- Closes the front of a robot's elbow round the forearm's roll drive, keeps the grease in and holds the shaft seal.
- Datum: the roll axis and the elbow's flat front face; z forward.
- Reducer: flange 175 mm across, z 0 to 14; screw heads on it reach z 20; body 140 mm across, up to z 26.
- Turning hub: ground to 120 mm, z 27 to 41. Seal 120 × 140 × 8 mm.
- The forearm's face turns at z 42, out to a radius of 68 mm.
- Elbow: eight M6 threads on a 190 mm circle, the first 22.5° from the horizontal.
- Grease is pumped in by hand and must be able to leave.
- It carries no arm load. Spatter and dust outside.
- Yearly need: 1,000.

The ring is a stepped round body with no arm load, so I sand cast it in A356 aluminium and turn the seats, the joint face and the front end; at this volume a permanent mould is not needed.

It centres on the reducer's flange with a 175.08 mm bore, which keeps the seal true to the hub. The bore is 21 mm deep and clears the screw heads by 1 mm. The seal is pressed in from behind, into a 140 mm seat against a 2 mm lip. The lip's 123 mm bore clears the hub by 1.5 mm all round. The front ends at z 41, 1 mm short of the forearm; it is turned because a sand casting can be about 1 mm out over this length, which would use up the gap.

The rim is 212 mm across and 25 mm thick, spot-faced to 24 mm under the eight screws. Four cast ribs run from it up to the seal's collar. An M6 nipple thread in the side feeds the space over the flange, and two M4 threads on the opposite side let old grease out. M4 × 6 screws shut these outlets, and come out while grease is pumped in. Liquid gasket seals the flat joint with the elbow. The outside is painted.

The part in build123d (millimetres):

```python
"""J4 ring."""

import math
from collections import namedtuple
from build123d import *

PITCH = {3: 0.5, 4: 0.7, 5: 0.8, 6: 1, 8: 1.25, 10: 1.5, 12: 1.75, 16: 2}  # ISO 261
CLEARANCE = {3: 3.4, 4: 4.5, 5: 5.5, 6: 6.6, 8: 9, 10: 11, 16: 18}  # ISO 273
HEAD = {3: 5.5, 4: 7, 5: 8.5, 6: 10, 8: 13, 10: 16, 16: 24}  # ISO 4762
STOCK = 3
LEAD_IN = 0.5  # chamfer at seats and spigots
SLIP = 0.04  # a spigot is this much under its seat
DOWEL_SLOT = 1  # a dowel that shares its joint with a pilot or a second dowel stands in a slot this much longer
Holes = namedtuple("Holes", "name way level points d depth kind pitch sink", defaults=("drill", 0, 0))  # kind: drill, flat, ream, flat ream, tap, tap through; sink: a 90 degree mouth
Bore = namedtuple("Bore", "name way level centre d height cored fit island lead_in", defaults=(0, False, 0, True))  # level is its floor
Flat = namedtuple("Flat", "name way level span height corner", defaults=(STOCK + 2, 10))  # a milled face
Wave = namedtuple("Wave", "flange thick body depth face length bore shaft output hub pilot dowel")


class Bolts(namedtuple("Bolts", "m length grip points")):
    """A set of ISO 4762 screws, with the holes that they need."""

    def through(self, way, level):
        """Clearance holes in the piece whose joint face lies at level."""
        return Holes(f"M{self.m} clearance holes", way, level + sign(way) * self.grip, self.points, CLEARANCE[self.m], self.grip)

    def sunk(self, way, level, depth):
        """Counterbores for the heads."""
        return Holes(f"M{self.m} counterbores", way, level + sign(way) * (self.grip + depth), self.points, HEAD[self.m] + 1, depth, "flat")

    def tapped(self, way, level, wall=0):
        """Blind threads, or threads right through a wall."""
        depth = wall or math.ceil(self.length - self.grip + 2 * PITCH[self.m])
        return Holes(f"M{self.m} threads", way, level, self.points, self.m, depth, "tap through" if wall else "tap", PITCH[self.m])

    def about(self, centre, turn=0):
        c, s = math.cos(math.radians(turn)), math.sin(math.radians(turn))
        return self._replace(points=[(centre[0] + u * c - v * s, centre[1] + u * s + v * c) for u, v in self.points])


class Dowels(namedtuple("Dowels", "d length points")):
    """A set of ISO 2338 pins, which stand half in each of two pieces."""

    def reamed(self, way, level, depth=0):
        return Holes("dowel holes", way, level, self.points, self.d, depth or self.length / 2 + LEAD_IN, "ream")

    def slotted(self, way, level, along, depth=0):
        """A slot for the last pin, along the first (0) or the second (1) coordinate."""
        span = [centre + side * (self.d + (DOWEL_SLOT if k == along else SLIP)) / 2 for k, centre in enumerate(self.points[-1]) for side in (-1, 1)]
        depth = depth or self.length / 2 + LEAD_IN
        return Flat("dowel slot", way, level - sign(way) * depth, tuple(span), depth, self.d / 2)


def sign(way):
    return 1 if way[0] == "+" else -1


def polar(radius, angle):
    return radius * math.cos(math.radians(angle)), radius * math.sin(math.radians(angle))


def circle(diameter, count, start=0.0):
    return [polar(diameter / 2, start + 360 * k / count) for k in range(count)]


def oblong(u0, u1, v0, v1, r):
    """The four corner circles of a rounded rectangle."""
    return [(u0 + r, v0 + r, r), (u1 - r, v0 + r, r), (u1 - r, v1 - r, r), (u0 + r, v1 - r, r)]


def grown(outline, by):
    return [(u, v, r + by) for u, v, r in outline]


AXIS = (0, 0)
J4_REDUCER = Wave(175, 14, 140, 40, 30, 79, 46, 55, 118, 64, 100, Dowels(4, 12, [polar(44, 15)]))  # hollow unit 40, for the torch cable to pass
RING_RADIUS, RING_RIM, RING_HEIGHT = 106, 25, 41
RING_BOLTS = Bolts(6, 35, RING_RIM - 1, circle(190, 8, 22.5))
RING_VENTS, RING_NIPPLE = Bolts(4, 6, 0, [polar(81, a) for a in (163, 197)]), 17.5  # screws in the grease outlets, and the level of the inlet
RING_VENT_LEVEL, RING_ROOM = 28, 21
RING_RIBS, RING_RIB_WIDTH, RING_RIB_TOP = 4, 8, 34  # on its front; they and the hollows between them stay as cast
J4_SEAL = (120, 140, 8)


def direction(way):
    return Vector(*[sign(way) * (axis == way[1]) for axis in "XYZ"])


def point(way, level, at=AXIS):
    u, v = at
    return Vector(*{"X": (level, u, v), "Y": (u, level, v), "Z": (u, v, level)}[way[1]])


def plane(way, level, at=AXIS):
    return Plane(point(way, level, at), x_dir=(0, 1, 0) if way[1] == "X" else (1, 0, 0), z_dir=direction(way))


def seat(way, level, at=AXIS, turn=0):
    return plane(way, level, at).location * Rot(0, 0, turn)


def outlined(way, level, outline):
    """A face whose edge runs anticlockwise round circles (u, v, radius) on their tangents; a negative radius is a hollow."""
    normals = []
    for (u0, v0, r0), (u1, v1, r1) in zip(outline, outline[1:] + outline[:1]):
        normals.append(math.atan2(v1 - v0, u1 - u0) - math.acos((r0 - r1) / math.hypot(u1 - u0, v1 - v0)))

    def on(c, angle):
        return point(way, level, (c[0] + c[2] * math.cos(angle), c[1] + c[2] * math.sin(angle)))

    edges = []
    for k, c in enumerate(outline):
        come, go = normals[k - 1], normals[k]
        sweep = (go - come) % math.tau if c[2] > 0 else -((come - go) % math.tau)
        if c[2]:
            edges.append(Edge.make_three_point_arc(on(c, come), on(c, come + sweep / 2), on(c, go)))
        edges.append(Edge.make_line(on(c, go), on(outline[(k + 1) % len(outline)], go)))
    return Face(Wire(edges))


def prism(way, level, height, outline, draft=0.0, edge=0.0):
    """An outline drawn out along way, with draft, and with its far edge rounded."""
    near = outlined(way, level, outline)
    if draft:
        far = outlined(way, level + sign(way) * height, grown(outline, -height * math.tan(math.radians(draft))))
        solid = Solid.make_loft([near.outer_wire(), far.outer_wire()], ruled=True)
    else:
        solid = Solid.extrude(near, direction(way) * height)
    return solid.fillet(edge, solid.faces().sort_by(Axis((0, 0, 0), direction(way)))[-1].edges()) if edge else solid


def eased(profile):
    """A half section (radius, height) with the corners that carry a third number chamfered by it."""
    points = []
    for k, (r, z, *size) in enumerate(profile):
        for r1, z1, *_ in (profile[k - 1], profile[(k + 1) % len(profile)]) if size else ():
            step = size[0] / math.hypot(r1 - r, z1 - z)
            points.append((r + (r1 - r) * step, z + (z1 - z) * step))
        if not size:
            points.append((r, z))
    return points


def spun(profile, place=Location()):
    section = Face(Wire.make_polygon([(r, 0, z) for r, z in eased(profile)]))
    return Solid.revolve(section, 360, Axis.Z).transform_shape(Matrix(place.wrapped.Transformation()))


def turned(profile, place=Location(), mode=Mode.ADD):
    add(spun(profile, place), mode=mode)


def drill_depth(holes):
    """How deep the full diameter is drilled."""
    return holes.depth + 3 * holes.pitch * (holes.kind == "tap")


def cutters(feature):
    """The metal that a machined feature takes away."""
    f = feature
    if isinstance(f, Flat):
        return [prism(f.way, f.level, f.height, oblong(*f.span, f.corner))]
    if isinstance(f, Bore):
        wall = [(f.d / 2, f.height - LEAD_IN)] * (f.height > LEAD_IN) + [(f.d / 2 + LEAD_IN, f.height)] if f.fit and f.lead_in else [(f.d / 2, f.height)]
        return [spun([(f.island / 2, 0), (f.d / 2, 0), *wall, (f.island / 2, f.height)], seat(f.way, f.level, f.centre))]
    core = round(f.d - f.pitch + 0.001, 1) / 2
    tip = [(0, -drill_depth(f)), (core, -drill_depth(f)), (core, -f.depth)] if f.kind == "tap" else [(0, -f.depth)]
    top = [(f.d / 2, (f.d - f.sink) / 2), (f.sink / 2, 0)] if f.sink else [(f.d / 2, 0)]
    return [spun([*tip, (f.d / 2, -f.depth), *top, (0, 0)], seat(f.way, f.level, at)) for at in f.points]


def machine(features):
    for feature in features:
        add(cutters(feature), mode=Mode.SUBTRACT, clean=False)


def cast(skin, rooms):
    with BuildPart() as part:
        add(skin)
        for room in rooms:
            add(room, mode=Mode.SUBTRACT)
    return part.part


RING_INSIDE = [(J4_SEAL[0] / 2 + 1.5, RING_HEIGHT), (J4_SEAL[0] / 2 + 1.5, RING_HEIGHT - 2), (J4_SEAL[1] / 2, RING_HEIGHT - 2), (J4_SEAL[1] / 2, 30.5, LEAD_IN),
               (J4_REDUCER.body / 2 + 1.5, 30.5), (J4_REDUCER.body / 2 + 1.5, RING_ROOM), (J4_REDUCER.flange / 2 + SLIP, RING_ROOM), (J4_REDUCER.flange / 2 + SLIP, 0, LEAD_IN)]
RING_OUTSIDE = [(RING_RADIUS, 0, 1), (RING_RADIUS, RING_RIM - 2), (RING_RADIUS - 3, RING_RIM + 1), (78, RING_RIB_TOP), (75, RING_HEIGHT, 1)]  # the outline over the ribs; its end at RING_HEIGHT is turned
RING_VENT_CUTS = [RING_BOLTS.sunk("+Z", 0, 3)._replace(d=12), RING_VENTS.sunk("+Z", RING_VENT_LEVEL, 9), RING_VENTS.tapped("+Z", RING_VENT_LEVEL, RING_VENT_LEVEL - RING_ROOM)]
RING_CUTS = [
    RING_BOLTS.through("+Z", 0),
    Holes("nipple thread", "+X", RING_RADIUS, [(0, RING_NIPPLE)], 6, 8, "tap", PITCH[6]), Holes("grease way", "+X", RING_RADIUS, [(0, RING_NIPPLE)], 3, 20),
]


def lathe_piece(profile, features=()):
    with BuildPart() as part:
        with BuildSketch(Plane.XZ):
            Polygon(*eased(profile), align=None)
        revolve(axis=Axis.Z)
        machine(features)
    return part.part


def ring_hollows():
    """The cast hollows between the ribs of the J4 ring."""
    half, top = RING_RIB_WIDTH / 2, RING_HEIGHT + 6
    with BuildPart() as part:
        turned([(87, RING_RIM), (RING_RADIUS + 6, RING_RIM), (RING_RADIUS + 6, top), (78, top), (80, 31)])
        rib = prism("+X", 70, 50, [(-half - 1, RING_RIM - 1, 0), (half + 1, RING_RIM - 1, 0), (half - 2, top + 1, 0), (2 - half, top + 1, 0)])
        add([Rot(0, 0, 360 * k / RING_RIBS) * rib for k in range(RING_RIBS)], mode=Mode.SUBTRACT)
    return part.part


blank = cast(lathe_piece(RING_OUTSIDE + RING_INSIDE), [ring_hollows()])
features = RING_VENT_CUTS + RING_CUTS

with BuildPart() as part:
    add(blank)
    machine(features)

result = part.part
```
